Holds the heated sleeve of a glue head on its bracket. Datum: the sleeve's axis, at the underside of its collar; x to the right, seen from the front.

Requirements:
- Sleeve 51 mm in diameter, with a 53.5 mm collar that stands on this part. It must be gripped without play and released with one screw.
- The bracket's flat face is 42 mm behind the axis. M4 screws come through it at x = -12 and 1, 6 mm down. Two 5 mm dowels project 8 mm from it: x = 11, 6 mm down, and x = -12, 16.5 mm down.
- Plastic covers leave 22.5 mm of height below the collar.
- A 4 mm air tube passes upright in a 7 mm bush, 34.5 mm from the axis, 33 degrees left of straight back.
- Air pressure pushes the collar down with 276 N.
- The sleeve is warm from a 140 C heater.

200 are needed a year.

The thrust goes straight down through the collar, so the grip only has to locate the sleeve and stop it turning. The collar's seat is about 200 mm2, so 276 N presses with only 1.4 MPa. I mill the ring from 6061-T6, which doesn't creep when warm.

It is 22 mm high with a 51.06 mm bore and a wall of about 6 mm. A 4 mm slit runs from the bore to the back, and an M4 screw from the right draws a 6 mm ear across it. The ear's rear face is cut back 1 mm, so that it can move without rubbing on the bracket.

The ear is too thin for the 2 N m that a stainless M4 usually gets. The screw would pull with about 2500 N, 16 mm behind the ear's root, and 40 N m on a section of 22 x 6 mm (132 mm3) makes 300 MPa; 6061-T6 yields at about 270 MPa. I therefore limit this screw to 1 N m, on the drawing and in a comment at its hole in the program. That still pulls with 1250 N, at 150 MPa in the ear. It takes a torque driver, also each time the sleeve has been released.

At the bracket, 276 N x 42 mm = 11.6 N m tries to pull the top edge off. The fixing screws sit 16 mm above the lower edge and share 725 N, about 360 N each. The dowels keep the sleeve upright, and a 7 mm hole through the body takes the tube's bush.

The part in CadQuery (millimetres):

```python
"""Ring clamp. Grips the sleeve, metal on metal. Slit at the back, where a screw draws the ear in.
The brief's datum is at x = 0, y = 82, z = 357 here; y runs to the back and z up."""

import math
import cadquery as cq

PLATE = 8
THREAD = {3: (0.5, 2.5, 3.4, 6), 4: (0.7, 3.3, 4.5, 8), 5: (0.8, 4.2, 5.5, 9.5), 6: (1, 5, 6.6, 11), 8: (1.25, 6.8, 9, 14), 12: (1, 11, 12.5, 18)}
DOWEL = 5
DOWEL_L = 16
SLIP = DOWEL + 0.03
BRACKET_Y = 124
HEAD_Y = 82
RING_D, RING_Z, RING_SLIT, RING_EAR = 63, (335, 357), (16, 20), 26
SLEEVE_D = 51
RING_SCREWS, RING_DOWELS, RING_CLAMP = [(-12, 351), (1, 351)], [(-12, 340.5), (11, 351)], (118, 341)
AIR_R, AIR_TURN, AIR_BUSH = 34.5, 33, 7  # where the air tube comes up, left of the rear

HEIGHT = RING_Z[1] - RING_Z[0]


def block(x0, x1, y0, y1):
    """A block over the ring's full height."""
    return cq.Workplane("XY").box(x1 - x0, y1 - y0, HEIGHT, centered=False).translate((x0, y0, RING_Z[0]))


def drill(profile):
    """A hole's tool from (diameter, depth) pairs; it enters along +z."""
    return cq.Workplane("XZ").polyline([(d / 2, z) for d, z in profile]).close().revolve(360, (0, 0, 0), (0, 1, 0))


def tap(m, depth):
    pitch, d = THREAD[m][:2]
    end = depth + 2.5 * pitch
    return drill([(0, 0), (m, 0), (m, depth), (d, depth), (d, end), (0, end + 0.3 * d)])


def ream(d, depth):
    return drill([(0, 0), (d + 0.8, 0), (d, 0.4), (d, depth), (0, depth + 0.3 * d)])


ring = cq.Workplane("XY", origin=(0, HEAD_Y, RING_Z[0]))
back = cq.Workplane("XZ", origin=(0, BRACKET_Y, 0))

body = ring.circle(RING_D / 2).extrude(HEIGHT).union(block(-24, RING_EAR, HEAD_Y, BRACKET_Y))
roots = cq.selectors.BoxSelector((-RING_D, HEAD_Y + 5, RING_Z[0]), (RING_D, BRACKET_Y - 1, RING_Z[1]))
body = body.edges("|Z").edges(roots).fillet(7)

body = (
    body.cut(ring.circle((SLEEVE_D + 0.06) / 2).extrude(HEIGHT))
    .cut(block(*RING_SLIT, HEAD_Y, BRACKET_Y))
    .cut(block(RING_SLIT[1], RING_EAR, BRACKET_Y - 1, BRACKET_Y))
)

air_angle = math.radians(90 + AIR_TURN)
air_at = (AIR_R * math.cos(air_angle), AIR_R * math.sin(air_angle))
body = body.cut(ring.pushPoints([air_at]).circle(AIR_BUSH / 2).extrude(HEIGHT))

body = body.cut(back.pushPoints(RING_SCREWS).eachpoint(tap(4, 7.5), useLocalCoordinates=True))
body = body.cut(back.pushPoints(RING_DOWELS).eachpoint(ream(SLIP, DOWEL_L - PLATE + 1), useLocalCoordinates=True))

# its screw gets 1 N m at most: 2 N m would bend the ear for good
body = body.cut(
    cq.Workplane("ZY", origin=(RING_EAR, *RING_CLAMP)).circle(THREAD[4][2] / 2).extrude(RING_EAR - RING_SLIT[1])
)
body = body.cut(
    cq.Workplane("ZY", origin=(RING_SLIT[0], *RING_CLAMP))
    .pushPoints([(0, 0)])
    .eachpoint(tap(4, 7.5), useLocalCoordinates=True)
)

result = body
```
